In a two-finger gripper, each finger hangs on two parallel links. This is the driven one. Measure from its first pin's axis and from the gripper's middle plane.
- First pin: 4 mm, fixed in a fork whose inner faces lie 16 mm to each side of the middle plane. The link swings on it through 78 degrees.
- A steel gear, 28 mm across and 6.8 mm wide, sits on the same pin, from 9 to 15.8 mm on one side. A 3 mm pin, 7.5 mm from the axis, joins it to the link.
- Second pin: 4 mm, 55 mm away. The finger's tongue, 10 mm thick, turns on it in the middle plane.
- Loads: 2.5 N m from the gear and up to 660 N of pull along the link, and twice both if only this finger is blocked.
- 240 a year.

The gear's position gives the width. The link is 18 mm wide, so its side face lies at 9 mm and carries the gear. On the other side a 10 mm boss runs out to 15.8 mm, so boss and gear each leave 0.2 mm to the fork.

The far end is slotted 10.2 mm wide for the finger's tongue, which leaves two cheeks of 3.9 mm. The pin is pressed into these cheeks (3.97 mm holes) and turns in the finger. At the first pin it is the other way round, with a running hole of 4.03 mm.

The pull is small for this section. Beside the second pin, 2 x 3.9 x (9 - 4) = 39 mm² carries 1,320 N at worst, or 34 MPa. So 6061 is enough, and the eyes can stay slim, 12 and 9 mm across.

Outline and pin holes are milled and reamed with the link lying down, in one clamping, which keeps the 55 mm true. The slot is cut standing up.

The part in FreeCAD (millimetres):

```python
"""Inner link. Lies along X; its gear stands on the +Y face."""

import math
import FreeCAD as App
import Part
from FreeCAD import Vector

DOWEL_D = 3
PALM_GAP = 16
PIN_D = 4
PLAY = 0.2
LINK = 55
INNER_HALF = 9
TONGUE_HALF = 5
EYE_R = 5.5
GEAR_PIN = 7.5
Y = Vector(0, 1, 0)


def rod(d, y0, y1, x=0):
    return Part.makeCylinder(d / 2, y1 - y0, Vector(x, y0, 0), Y)


def brick(xs, ys, zs):
    return Part.makeBox(xs[1] - xs[0], ys[1] - ys[0], zs[1] - zs[0], Vector(xs[0], ys[0], zs[0]))


def belt(r0, r1, length, y):
    """The outline round two circles on the X axis, at height y."""
    lean = math.asin((r0 - r1) / length)
    dx, dz = math.sin(lean), math.cos(lean)
    top0, low0 = Vector(r0 * dx, y, r0 * dz), Vector(r0 * dx, y, -r0 * dz)
    top1, low1 = Vector(length + r1 * dx, y, r1 * dz), Vector(length + r1 * dx, y, -r1 * dz)
    return Part.Face(Part.Wire([
        Part.LineSegment(low0, low1).toShape(),
        Part.Arc(low1, Vector(length + r1, y, 0), top1).toShape(),
        Part.LineSegment(top1, top0).toShape(),
        Part.Arc(top0, Vector(-r0, y, 0), low0).toShape(),
    ]))


PRESS_HOLE, RUNNING_HOLE = PIN_D - 0.03, PIN_D + 0.03

link = belt(EYE_R + 0.5, EYE_R - 1, LINK, -INNER_HALF).extrude(Y * (2 * INNER_HALF))
link = link.fuse(rod(2 * EYE_R - 1, -(PALM_GAP - PLAY), -INNER_HALF)).removeSplitter()
link = link.cut(brick((LINK - 13, LINK + 10), (-TONGUE_HALF - PLAY / 2, TONGUE_HALF + PLAY / 2), (-10, 10)))
link = link.cut(rod(RUNNING_HOLE, -30, 30))
link = link.cut(rod(PRESS_HOLE, -30, 30, LINK))
link = link.cut(rod(DOWEL_D - 0.03, -30, 30, GEAR_PIN))

result = link
Part.show(result)
```
